We need a sleeve that clamps a two-part cone shut against 2.5 MPa, over a 7 × 17.2 mm window, and carries a filtrate tube. Datum: z = 0 at the sleeve's foot, y to the back; mm.

- Cone: 12.6 across at z 23.9 (+0.03/−0.07), 3° a side, ending at z 1.4. Beads 0.15 high, radius 0.9, stand left and right at z 22.7, 30° long. A 1.3 slot, open behind y 3.6 at the foot and y 3.8 at z 6, runs up its back centre. Above is a flange 16.6 across, its underside rising outward at 2°.
- Tube: round bore, 14.75 at its rim, narrowing 0.5° a side; 1.0 wall. The rim sits at z 21.5 and takes 670 N. The tube must grip, vent, and come off by hand.

All of it enters a 17 bore. Filtrate drips out below. The front shows 20, 100 and 200 µl at z 5.4, 11.4 and 17.3. Yearly: 500,000.

Clear polycarbonate, injection moulded, shows the scale and tolerates a standing stretch. The bore is 0.04 tighter than the cone: 0.04 / 11.4 × 2,300 = 8 MPa. Pressure adds 17.5 N per mm of height, shared by two side walls at least 1.3 thick, or about 7 MPa before bending.

Those 8 MPa hold at nominal sizes only. The cone's limits and ±0.05 on the bore spread the fit from 0.08 slack, where the sleeve clamps nothing, to 0.12 tight: 0.12 / 11.4 × 2,300 = 24 MPa, too much for polycarbonate to stand for long. Grinding the core of the sleeve's mould shifts the fit but leaves its spread, 0.10 from the cones and 0.10 from the bores. Before the sleeve is made in quantity, the core must be ground 0.015 smaller across, and cones and sleeves must be sorted with taper gauges into four sizes each, 0.025 apart, and pressed together smallest with smallest and so on up. Every pair is then 0.01 to 0.06 tight: 0.06 / 11.4 × 2,300 = 12 MPa at most.

Outside, the sleeve is oval. Its 14.9 long axis is 0.15 tight in the tube; its 14.3 short axis leaves a gap for air and for a pinch that frees the tube. The outside follows the tube's 0.5° draft, so it slides freely for about 13 and then grips along its length.

A 16.5 collar rests on the rim, notched 0.2 deep to vent the tube. Its top is dished to meet the flange, and pockets inside take the beads. A ring with an 8.4 opening stiffens the foot and slopes inward to drain. A key 1.1 wide enters the cone's slot and keeps the scale in front.

The model, in CadQuery:

```python
"""Sleeve."""

from math import radians, sqrt, tan
import cadquery as cq

draft_angle = 0.5
face_draft = tan(radians(2))
wall = 1.0
edge_r, lead_in = 0.3, 0.5
barrel_d = 12.3
flange_d = 16.6
flange_z = 23.9
flange_ease = (flange_d - barrel_d) / 2 * face_draft
vent_w, vent_deep = 1.4, 0.2
taper = tan(radians(3))
cone_d = 12.6
cone_z = 1.4
rib_w, rib_r = 1.1, 0.3
wedge_tight = 0.04  # on the diameter
bead_z = 22.7
bead_r = 0.9
bead_h = 0.15
pocket_angle = 40
collar_d, collar_z = 16.5, 21.5
oval_w = 14.9
oval_deep = 14.3
vent_angle, vent_r = 20, 7.2  # a notch under the collar vents the tube, clear of the weld line at the back
ring_d, ring_h = 8.4, 1.0  # stiffens the lower opening
key_z = 6  # top of a key in the slot at the cone's back, which keeps the scale in front
sleeve_marks = (5.4, 11.4, 17.3)
tick_x, tick_l, tick_w, tick_deep = 3, 2.6, 0.35, 0.2


def cone_r(z):
    return cone_d / 2 - (flange_z - z) * taper


def ticks(levels, floor):
    """A pair of ticks at each level of the front, sunk down to the solid floor."""
    return (
        cq.Workplane("XZ")
        .pushPoints([(side * tick_x, z) for z in levels for side in (-1, 1)])
        .rect(tick_l, tick_w)
        .extrude(flange_d / 2)
        .cut(floor)
    )


def beads(angle):
    """The two beads on the cone's sides, or their wider pockets in the collar."""
    return (
        cq.Workplane("XZ")
        .moveTo(cone_r(bead_z) + bead_h - bead_r, bead_z)
        .circle(bead_r)
        .revolve(angle, (0, 0, 0), (0, 1, 0))
        .rotate((0, 0, 0), (0, 0, 1), -angle / 2)
        .mirror("YZ", union=True)
    )


def oval(inset=0):
    """The sleeve's outside below its collar; its long axis springs the round tube."""
    centre = (oval_w - oval_deep) / 2 / (2 - sqrt(2))  # of each of its four arcs, from the axis
    half_w, half_deep = oval_w / 2 - inset, oval_deep / 2 - inset
    y = (half_w - centre) / sqrt(2)  # where the arcs meet
    x = centre + y
    return (
        cq.Workplane("XY", origin=(0, 0, collar_z))
        .moveTo(x, -y)
        .threePointArc((half_w, 0), (x, y))
        .threePointArc((0, half_deep), (-x, y))
        .threePointArc((-half_w, 0), (-x, -y))
        .threePointArc((0, -half_deep), (x, -y))
        .close()
        .extrude(-collar_z, taper=draft_angle)
    )


tight = wedge_tight / 2

# the collar bears on the tube out to its edge; its top is dished to take the flange above the cone
collar = (
    cq.Workplane("XZ")
    .polyline([(0, collar_z), (collar_d / 2, collar_z), (collar_d / 2, flange_z + flange_ease),
               (cone_d / 2, flange_z), (0, flange_z)])
    .close()
    .revolve(360, (0, 0, 0), (0, 1, 0))
)

# ring that drains to the middle, taper and lead-in
bore_profile = (
    cq.Sketch()
    .polygon([(0, 0), (ring_d / 2, 0), (ring_d / 2, ring_h), (cone_r(cone_z) - tight, cone_z),
              (cone_r(flange_z - edge_r) - tight, flange_z - edge_r), (cone_d / 2 + lead_in, flange_z + lead_in),
              (0, flange_z + lead_in), (0, 0)])
    .vertices(cq.selectors.NearestToPointSelector((cone_r(cone_z) - tight, cone_z, 0)))
    .fillet(lead_in)
    .reset()
)
bore = cq.Workplane("XZ").placeSketch(bore_profile).revolve(360, (0, 0, 0), (0, 1, 0))

# the key
key = (
    cq.Workplane("XY", origin=(0, ring_d / 2 + rib_r + wall, ring_h / 2))
    .placeSketch(cq.Sketch().rect(rib_w, 2 * wall).vertices().fillet(rib_r).reset())
    .extrude(key_z - ring_h / 2, taper=draft_angle)
)

vent = (
    cq.Workplane("XY", origin=(0, vent_r + wall, collar_z))
    .box(vent_w, 2 * wall, vent_deep, centered=(True, True, False))
    .rotate((0, 0, 0), (0, 0, 1), vent_angle)
)

result = (
    oval()
    .faces("<Z").edges().chamfer(lead_in)
    .union(collar)
    .cut(bore)
    .cut(beads(pocket_angle))
    .union(key)
    .cut(vent)
    .cut(ticks(sleeve_marks, oval(tick_deep)))
)
```
